Two underwater lamps sit above the nose of a sewer camera and need a common carrier. With the camera tube's axis as datum, the lamps stand 28 mm to either side and 51.5 mm up; each has an M12 tail and a 16 mm shoulder. A collar on the 76 mm tube offers two M5 threads, 29.5 mm to either side and 35 mm up. Three 10 mm guard rods run past on a 75 mm radius, at 42°, 92° and 138° from level right, seen from behind the camera. Struck at its end, a rod bends too far unless it finds support after about 1 mm, with up to 85 N. The yearly number is 20.

All the interfaces lie in one plane across the tube, so a flat 4 mm plate of 6061-T6, laser-cut and anodised, can serve them all.

It is an arch round the tube with a 78 mm bore, 1 mm clear of the tube, so that only the collar locates it. Two 12.4 mm holes take the lamps' tails. Round ears of 11 mm radius carry the metal out past each hole and give the 16 mm shoulder a full seat. Two 5.5 mm holes match the collar.

Three horns, 8 mm wide, point at the guard rods and end 69 mm from the axis, 1 mm short of them. In normal use they do not touch. A rod that is knocked inward lands on its horn, and 85 N on 8 × 4 mm is under 3 MPa. The plate also bolts on back to front, but its middle horn then stands 6 mm to the side of its rod, which can slip off it; so whoever fits the plate checks that all three horns point at their rods. The plate ends 10 mm above the axis. Its corners are rounded to 1.5 mm.

CAD program (build123d, mm):

```python
"""Lamp plate."""

import math
from build123d import *

M12 = (12, 1)
CLEAR = {1.6: 1.8, 3: 3.4, 5: 5.5, 6: 6.6, 8: 9, 12: 13}  # clearance holes
GUARDS = ((140, 1), (90, -1), (40, -1))  # each rod's tab lies on the radial face of a lug on the camera's clamp: the face's angle, and the side of it that the lug is on
TAB_TO = 70
TAB_T = 6
GUARD_D = 10
LAMP_X = 28
LAMP_Z = 51.5
LAMP_PLATE_T = 4
LAMP_PLATE_R, LAMP_PLATE_BORE, LAMP_PLATE_FOOT, LAMP_EAR = 58, 39, 10, 11
LAMP_SCREWS = ((-29.5, 35), (29.5, 35))
HORN_W, HORN_GAP = 8, 1  # a guard rod that is knocked inward lands on a horn of the lamp plate
LAMP_TAIL = M12


def polar(r, degrees):
    return r * math.cos(math.radians(degrees)), r * math.sin(math.radians(degrees))


def lug_face(angle, way):
    """The radial face of a lug: x outward, z out of the metal."""
    return Location(Plane((0, 0, 0), x_dir=(*polar(1, angle), 0), z_dir=(*polar(1, angle - 90 * way), 0)))


LAMPS = ((-LAMP_X, LAMP_Z), (LAMP_X, LAMP_Z))


def guard_axis(angle, way):
    return (lug_face(angle, way) * Pos(TAB_TO + GUARD_D / 2, 0, TAB_T / 2)).position


with BuildPart() as plate:
    with BuildSketch():
        Circle(LAMP_PLATE_R)
        with Locations(LAMPS):
            Circle(LAMP_EAR)
        for rod in [guard_axis(*guard) for guard in GUARDS]:
            Rectangle(rod.length - GUARD_D / 2 - HORN_GAP, HORN_W, math.degrees(math.atan2(rod.Y, rod.X)), (Align.MIN, Align.CENTER))
        with Locations((0, LAMP_PLATE_FOOT)):
            Rectangle(3 * LAMP_PLATE_R, 2 * LAMP_PLATE_R, align=(Align.CENTER, Align.MAX), mode=Mode.SUBTRACT)
        Circle(LAMP_PLATE_BORE, mode=Mode.SUBTRACT)
        fillet(vertices(), 1.5)
        with Locations(LAMPS):
            Circle(LAMP_TAIL[0] / 2 + 0.2, mode=Mode.SUBTRACT)
        with Locations(LAMP_SCREWS):
            Circle(CLEAR[5] / 2, mode=Mode.SUBTRACT)
    extrude(amount=LAMP_PLATE_T)

result = plate.part
```
